A fan of air cuffs straightens the knee of an assist suit. This is the fan's last leaf, which passes the push to a link plate.

Measure from the fan's apex, along the face that the last cuff presses on.
- Root: sewn to a 50 mm wide web at 18 mm.
- Cuff: 90 mm wide, bearing from 60 to 180 mm, at up to 0.1 MPa.
- Link plate: 53 mm wide over its ends, swinging on a 4 mm pin at 170 mm. The pin lies 13 mm off the cuff's face, on the far side, and must be fast in the leaf.
- Three shorter cuffs lie between leaf and link plate, fed from the same manifold.
- Two 25 mm limit straps, one on each face, share an M3 screw at 192 mm.

Edges touch cloth, so they must not cut. We need four a year.

The last cuff can push with 90 × 120 × 0.1 = 1,080 N. The shorter cuffs press back on the other face at the same pressure, which relieves the leaf in bending. If they didn't, the pin would see about 1,080 × 120/170 = 760 N, and more where the link plate slants.

I make it from 3 mm 5052-H32 sheet, cut by laser, because it has two ears to fold. They stand 54 mm apart inside, giving the link plate 0.5 mm a side. Even at twice 760 N the pin bears on them with 760/(4 × 3) = 63 MPa. The pin's holes are reamed 0.02 mm under size, so it stays put.

The leaf is 50 mm wide at the root, to match the web, and up to 84 mm under the cuff. It narrows to 44 mm beside the ears, which leaves room for their bends. Five 2 mm holes take the root's stitches, with a second row at 125 mm. Tumbling takes the edge off for the cloth.

The part in OpenSCAD (millimetres):

```openscad
// Knee end leaf.

$fn = 96;

DOWEL_PRESS = 0.02;
CLEAR_3 = 3.4;
ROOT_W = 50;
ROOT_R = 18;
BLADDER_R = 60;
STITCH_D = 2;
STITCH_YS = [-20, -10, 0, 10, 20];
LEAF_W = 84;
END_LEAF_T = 3;
END_LEAF_END = 200;
STRAP_PLATE_W = 60;
STRAP_R = 192;
KNEE_PIN_D = 4;
KNEE_PIN_AT = [170, 13];
EAR = 5;

half = STRAP_PLATE_W / 2;
t = END_LEAF_T;
pin = KNEE_PIN_AT[0];
high = KNEE_PIN_AT[1];
eps = 0.1;

// Radius and half width of the leaf, from its root on the web to its tip.
edge = [
    [ROOT_R, ROOT_W / 2],
    [BLADDER_R, ROOT_W / 2],
    [BLADDER_R + 36, LEAF_W / 2],
    [pin - 36, LEAF_W / 2],
    [pin - 16, half - 2 * t - 2],
    [END_LEAF_END, half - 2 * t - 2]
];

// A polygon with all its corners rounded, inner and outer.
module outline_of(points, r) {
    offset(r = r) offset(delta = -r)
        offset(r = -r) offset(delta = r)
            polygon(points);
}

// A plate that is even about its middle.
module plate(edge, t, r = 2) {
    mirrored = [for (i = [len(edge) - 1 : -1 : 0]) [edge[i][0], -edge[i][1]]];
    linear_extrude(t) outline_of(concat(edge, mirrored), r);
}

// A row of stitch holes across the plate.
module stitch_holes(x) {
    for (y = STITCH_YS)
        translate([x, y, -eps]) cylinder(d = STITCH_D, h = t + 2 * eps);
}

// A filled U, open upward, with corners of radius r about (+-x, z).
module filled_u(x, z, r, top) {
    hull() {
        for (side = [-1, 1])
            translate([side * x, z]) circle(r);
        translate([-x - r, z]) square([2 * (x + r), top - z]);
    }
}

// Both edges of a plate's neck, bent up; half: half the width over them.
module ears(x0, x1, high, half, t) {
    translate([x0, 0, 0]) rotate([90, 0, 90]) linear_extrude(x1 - x0)
        difference() {
            filled_u(half - 2 * t, 2 * t, 2 * t, high);
            filled_u(half - 2 * t, 2 * t, t, high + eps);
        }
}

difference() {
    union() {
        plate(edge, t);
        ears(pin - 9, pin + 9, high + EAR, half, t);
    }
    stitch_holes(ROOT_R + 4.5);
    translate([pin, 0, high]) rotate([90, 0, 0])
        cylinder(d = KNEE_PIN_D - DOWEL_PRESS, h = STRAP_PLATE_W + 2 * eps, center = true);
    stitch_holes(pin - 45);
    translate([STRAP_R, 0, -eps]) cylinder(d = CLEAR_3, h = t + 2 * eps);
}
```
